The mast of a delivery robot is an aluminium profile, open at the back so that technicians can reach the cables inside. Close that opening from the deck up to the handles.

Heights count from the deck's top. The handle plate's lower edge lies at 836 mm. The opening is 72 mm wide between two lips, each 11.5 mm wide. The lips lie at the bottom of a recess 95 mm wide and 1.9 mm deep, and can be drilled and tapped anywhere along their length.

Goods on the shelves stand just behind the mast, so the closure should lie flush and have no edge that catches a carton. Someone may lean a palm on it with 200 N. It comes off a few times in the robot's life, with a common hand tool, and should match the painted mast. We need 2,000 a year.

A flush closure for a 1.9 mm recess is a flat sheet of that thickness. It is laser-cut from 5052-H32 and powder coated like the mast.

The sheet is 94 mm wide, which leaves 0.5 mm each side in the recess, and 835 mm long, with 0.5 mm to the deck and to the handle plate. Its corners are rounded by 2 mm.

A palm's 200 N between the screw lines, 83 mm apart, bends a strip about 100 mm long with 200 x 83 / 4 = 4,150 N mm. On 60 mm³ that is 69 MPa, so it needs no ribs or folds.

Ten 4.5 mm holes for M4 button-head screws, whose low domes alone stand out, run down the middle of the two lips, five a side at a pitch of 195 mm. The first and last lie 27.5 mm from the ends, to hold the corners down. The pattern is symmetrical, so the sheet fits either way up.

CAD program (CadQuery, mm):

```python
"""Mast back, lying flat: the origin is the middle of the face that rests on the lips, and y points up the mast.

The heights below count from the floor, where the deck's top lies at 242.
"""

import cadquery as cq

SIDES = (1, -1)
CLEAR = {3: 3.4, 4: 4.5, 5: 5.5, 6: 6.6, 8: 9}
THIN = 1.9
DECK_Z = 242
BACK_W = 94
BACK_SCREW_X = 41.5
HANDLE_Z = 1108
HANDLE_PLATE_H = 60
BACK_SCREW_Z = (270, 465, 660, 855, 1050)

BACK_TOP = HANDLE_Z - HANDLE_PLATE_H / 2 - 0.5
BACK_MID = (DECK_Z + 0.5 + BACK_TOP) / 2
holes = [(s * BACK_SCREW_X, z - BACK_MID) for s in SIDES for z in BACK_SCREW_Z]

result = (
    cq.Workplane("XY")
    .box(BACK_W, BACK_TOP - DECK_Z - 0.5, THIN, centered=(True, True, False))
    .edges("|Z")
    .fillet(2)
    .faces(">Z")
    .workplane(origin=(0, 0, 0))
    .pushPoints(holes)
    .hole(CLEAR[4])
)
```
